- Job: holds the frame end of a scanner's tilt actuator, whose block swings in it on an upright 15 mm pin.
- Datum: pin axis at the mounting face; x toward the arm.
- Scanner: four M8 screws at x = 28 and 49, y = ±17; heads 5 mm high.
- Block: 54 wide, x = -49 to 15, from 7 to 55 mm up, swinging 15° either way. Its pin ends 0.5 mm above the face.
- Lower bush: 18.05 mm outside, 4 long; its 0.9 mm flange lies under the block.
- Removable crosspiece for the pin's top: 30 × 80, underside 56 mm up. Four 4 mm dowels at (±9, ±36), two M4 screws at (0, ±35.25).
- A nut 38.6 mm in diameter, centred 31 mm up, swings with the block and comes back to 49 mm from the pin.
- Load: 2,000 N along x, both ways, half at each pin end.
- Indoors; 300 a year, no tooling money.

The thrust enters at two heights, so the bracket is a U: a floor for the lower bush and two walls for the crosspiece. It is milled from 6061-T6, then anodised; 300 a year don't pay for a casting pattern.

- **Channel, 64 mm:** at 15° the block's side would clear a square rear edge on the wall by only 0.03 mm. That is less than milling holds, so the block could strike the wall. Both walls therefore have a 3 mm chamfer down their inner rear edges, which makes the gap 0.8 mm.
- **Floor, 6 mm:** the M8 heads then end 11 mm up, and the nut's underside is at 11.7. A floor 1 mm thicker would make them touch. The bush seat is 18 mm wide and 4.5 deep, with a 15.5 mm window below for the pin.
- **Walls, 8 mm:** these leave 2 mm either side of each dowel. The dowel holes are 3.98 mm for a press fit.
- **Slope:** beyond the crosspiece the walls fall from 42 to 10 mm. At 15° the nut's side reaches 37 mm from the middle at the walls' front end, past the channel, and must swing over them. The walls stay deepest at the floor, where the thrust bends them most.

The model, in build123d:

```python
"""Bracket."""

from build123d import *

LEAD_IN = 0.5  # chamfer at seats and spigots
EDGE = 0.3  # chamfer at small holes and thin rings
PITCH = {3: 0.5, 4: 0.7, 5: 0.8}  # metric coarse threads
CLEAR = {4: 4.5, 5: 5.5, 8: 9}  # their clearance holes, ISO 273
DOWEL_PRESS = 0.02  # a dowel's hole is reamed so much under
BASE_PIVOT_D = 15
PIVOT_WINDOW = 0.5  # the hole beyond the bush is so much wider than the pivot
BUSH_WALL = 1.5
BUSH_SEAT_L = 4.5
BRACKET_L, BRACKET_W, BRACKET_H = 80, 80, 56
BRACKET_WALL, BRACKET_FLOOR, BRACKET_FILLET = 8, 6, 3
BRACKET_RELIEF = 3  # chamfer down the walls' inner rear edges, which the block's sides pass at full swing
GUSSET_TOP, GUSSET_TOE = 42, 10  # heights of the slope's ends
FOOT_HOLES = [(x, y) for x in (28, 49) for y in (-17, 17)]  # for the host's low-head M8 screws, DIN 7984, which block and nut clear
STRAP_W = 30
STRAP_SCREWS = [(0, side * 35.25) for side in (-1, 1)]
STRAP_TAP_L = 11
STRAP_DOWELS = [(x, side * (BRACKET_W - BRACKET_WALL) / 2) for x in (-9, 9) for side in (-1, 1)]
STRAP_DOWEL_D = 4
STRAP_DOWEL_HOLE_L = 11
BRACKET_BACK = -STRAP_W / 2
BRACKET_TOE = BRACKET_BACK + BRACKET_L
DOWN = (Align.CENTER, Align.CENTER, Align.MAX)


def half_section(points):
    """Half the section of a round piece, from (radius, z) corners."""
    with BuildSketch(Plane.XZ) as section:
        Polygon(*points, align=None)
    return section.sketch


def chamfered_hole(d, depth, edge=EDGE):
    """The room of a hole that goes down from z = 0, with a lead-in at its mouth."""
    with BuildPart() as hole:
        revolve(half_section([(0, 0), (0, -depth), (d / 2, -depth), (d / 2, -edge), (d / 2 + edge, 0)]), Axis.Z)
    return hole.part


def through_hole(d, length, edge=EDGE):
    """The room of a hole from z = 0 to length, with a lead-in at each end."""
    r = d / 2
    with BuildPart() as hole:
        revolve(half_section([(0, 0), (r + edge, 0), (r, edge), (r, length - edge), (r + edge, length), (0, length)]), Axis.Z)
    return hole.part


def tapped_hole(d, depth):
    """The room of a blind thread that goes down from z = 0; it is drilled three pitches deeper."""
    with BuildPart() as hole:
        Cylinder(d / 2, depth, align=DOWN)
        Cylinder((d - PITCH[d]) / 2, depth + 3 * PITCH[d], align=DOWN)
    return hole.part


def bush_seat(pivot, thickness):
    """The room of a pivot in a plate whose inner face is z = 0: the bush's seat, then the trunnion's window."""
    seat, window = pivot / 2 + BUSH_WALL, (pivot + PIVOT_WINDOW) / 2
    with BuildPart() as room:
        revolve(half_section([(0, 0), (seat + LEAD_IN, 0), (seat, LEAD_IN), (seat, BUSH_SEAT_L), (window, BUSH_SEAT_L),
                              (window, thickness - EDGE), (window + EDGE, thickness), (0, thickness)]), Axis.Z)
    return room.part


channel = BRACKET_W - 2 * BRACKET_WALL
with BuildPart() as bracket:
    with BuildSketch(Plane.XZ) as side:
        Polygon((BRACKET_BACK, 0), (BRACKET_TOE, 0), (BRACKET_TOE, GUSSET_TOE), (STRAP_W / 2, GUSSET_TOP),
                (STRAP_W / 2, BRACKET_H), (BRACKET_BACK, BRACKET_H), align=None)
        fillet(side.vertices().sort_by_distance((STRAP_W / 2, GUSSET_TOP))[0], BRACKET_FILLET)
    extrude(amount=BRACKET_W / 2, both=True)
    with BuildSketch(Plane.YZ):
        with Locations((0, BRACKET_FLOOR)):
            RectangleRounded(channel, 2 * BRACKET_H, BRACKET_FILLET, align=(Align.CENTER, Align.MIN))
    extrude(amount=BRACKET_L, both=True, mode=Mode.SUBTRACT)
    near, far = channel / 2 - BRACKET_RELIEF, channel / 2 + 2 * BRACKET_RELIEF
    with BuildSketch(Plane.XY.offset(BRACKET_FLOOR + 0.5)):  # the cutter stays off the floor
        Polygon((BRACKET_BACK - BRACKET_RELIEF, -far), (BRACKET_BACK + 2 * BRACKET_RELIEF, -near),
                (BRACKET_BACK + 2 * BRACKET_RELIEF, near), (BRACKET_BACK - BRACKET_RELIEF, far), align=None)
    extrude(amount=BRACKET_H, mode=Mode.SUBTRACT)
    with Locations(Location((0, 0, BRACKET_FLOOR), (180, 0, 0))):
        add(bush_seat(BASE_PIVOT_D, BRACKET_FLOOR), mode=Mode.SUBTRACT)
    with Locations(*FOOT_HOLES):
        add(through_hole(CLEAR[8], BRACKET_FLOOR), mode=Mode.SUBTRACT)
    with Locations((0, 0, BRACKET_H)):
        with Locations(*STRAP_SCREWS):
            add(tapped_hole(4, STRAP_TAP_L), mode=Mode.SUBTRACT)
        with Locations(*STRAP_DOWELS):
            add(chamfered_hole(STRAP_DOWEL_D - DOWEL_PRESS, STRAP_DOWEL_HOLE_L), mode=Mode.SUBTRACT)

result = bracket.part
```
